- Holds a 13 mm sleeve of cables on the axis of a robot's hollow forearm, so that the cables twist without rubbing. One stands at each end of the twisting length.
- Datum: the cable axis where it leaves the flat mounting face; z along the cables.
- Mounting face: M3 threads at x 25, y 5 and −9.
- The sleeve sits in a bought P-clip, 12 mm wide, with one M5 screw. The clip's flat side lies at x 8.8; its screw is at y −14, z 20.
- Everything must fit in a 66 mm round bore centred on the cables.
- At the rear end a motor stands beside the bracket, with its flat side at y 12. Nothing may touch it.
- Load: a few newtons as the forearm rolls ±180°.
- Edges must not cut the sleeve.
- 800 a year.

The clip's seat stands at right angles to the mounting face, so a simple angle does the job: 3 mm steel DC01, laser cut with one bend. The foot takes two M3 screws, which stop the bracket from turning when the cables twist.

The upright is 28 mm high and 31 mm wide. Its M5 thread is tapped straight into the sheet. Three millimetres give nearly four turns, enough for a few newtons, and no nut has to be held inside the bore.

The foot reaches out to x 30. A square corner at y −21 would lie 36.6 mm from the axis and foul the 33 mm radius of the bore, so that corner is cut off at a slant. The remaining corners are rounded, and all edges are tumbled smooth for the sleeve's sake.

The model, in FreeCAD:

```python
"""Clip bracket."""

import FreeCAD as App
import Part
from FreeCAD import Vector
import math

CLEAR = {3: 3.4, 4: 4.5, 5: 5.5, 6: 6.6, 8: 9, 10: 11, 12: 13.5, 16: 18}

BUNDLE_D = 13
P_CLIP_T = 0.8
P_CLIP_RUBBER = 1.5
P_CLIP_SCREW = 14
P_CLIP_AXIS = BUNDLE_D / 2 + P_CLIP_RUBBER + P_CLIP_T
ANGLE_T, ANGLE_HIGH, ANGLE_SIDES, ANGLE_OUT, ANGLE_HOLES, ANGLE_CLIP = 3, 28, (-21, 10), 30, [(25, 5), (25, -9)], 20  # the bracket: z along the leads, its foot toward +x

t, (y0, y1) = ANGLE_T, ANGLE_SIDES
heel = P_CLIP_AXIS + 2 * t


def bend(radius, start, end):
    """The arc of the bend at this radius, from start to end."""
    reach = radius * math.sqrt(0.5)
    return Part.Arc(start, Vector(heel - reach, y0, 2 * t - reach), end).toShape()


# Side profile: foot, bend and upright
p = [Vector(x, y0, z) for x, z in [
    (ANGLE_OUT, 0),
    (heel, 0),
    (P_CLIP_AXIS, 2 * t),
    (P_CLIP_AXIS, ANGLE_HIGH),
    (P_CLIP_AXIS + t, ANGLE_HIGH),
    (P_CLIP_AXIS + t, 2 * t),
    (heel, t),
    (ANGLE_OUT, t),
]]
profile = Part.Wire([
    Part.makePolygon(p[0:2]),
    bend(2 * t, p[1], p[2]),
    Part.makePolygon(p[2:6]),
    bend(t, p[5], p[6]),
    Part.makePolygon([p[6], p[7], p[0]]),
] if False else [
    Part.LineSegment(p[0], p[1]).toShape(),
    bend(2 * t, p[1], p[2]),
    Part.LineSegment(p[2], p[3]).toShape(),
    Part.LineSegment(p[3], p[4]).toShape(),
    Part.LineSegment(p[4], p[5]).toShape(),
    bend(t, p[5], p[6]),
    Part.LineSegment(p[6], p[7]).toShape(),
    Part.LineSegment(p[7], p[0]).toShape(),
])
bracket = Part.Face(profile).extrude(Vector(0, y1 - y0, 0))

# Slanted corner of the foot
corner = Part.makePolygon([
    Vector(ANGLE_OUT - 8, y0, 0),
    Vector(ANGLE_OUT, y0, 0),
    Vector(ANGLE_OUT, -y1, 0),
    Vector(ANGLE_OUT - 8, y0, 0),
])
bracket = bracket.cut(Part.Face(corner).extrude(Vector(0, 0, t)))

# Rounded corners of the foot and of the upright
foot_edges = [e for e in bracket.Edges
              if e.CenterOfMass.x > heel + 1 and abs(e.CenterOfMass.z - t / 2) < 1e-4]
bracket = bracket.makeFillet(2, foot_edges)
top_edges = [e for e in bracket.Edges
             if abs(e.CenterOfMass.z - ANGLE_HIGH) < 1e-4 and abs(e.Length - t) < 1e-4]
bracket = bracket.makeFillet(3, top_edges)

# Screw holes in the foot, tapped M5 hole for the clip
holes = [Part.makeCylinder(CLEAR[3] / 2, t + 1, Vector(x, y, -0.5)) for x, y in ANGLE_HOLES]
holes.append(Part.makeCylinder(5 / 2, t + 1, Vector(P_CLIP_AXIS - 0.5, -P_CLIP_SCREW, ANGLE_CLIP), Vector(1, 0, 0)))
bracket = bracket.cut(holes)

result = bracket
Part.show(result)
```
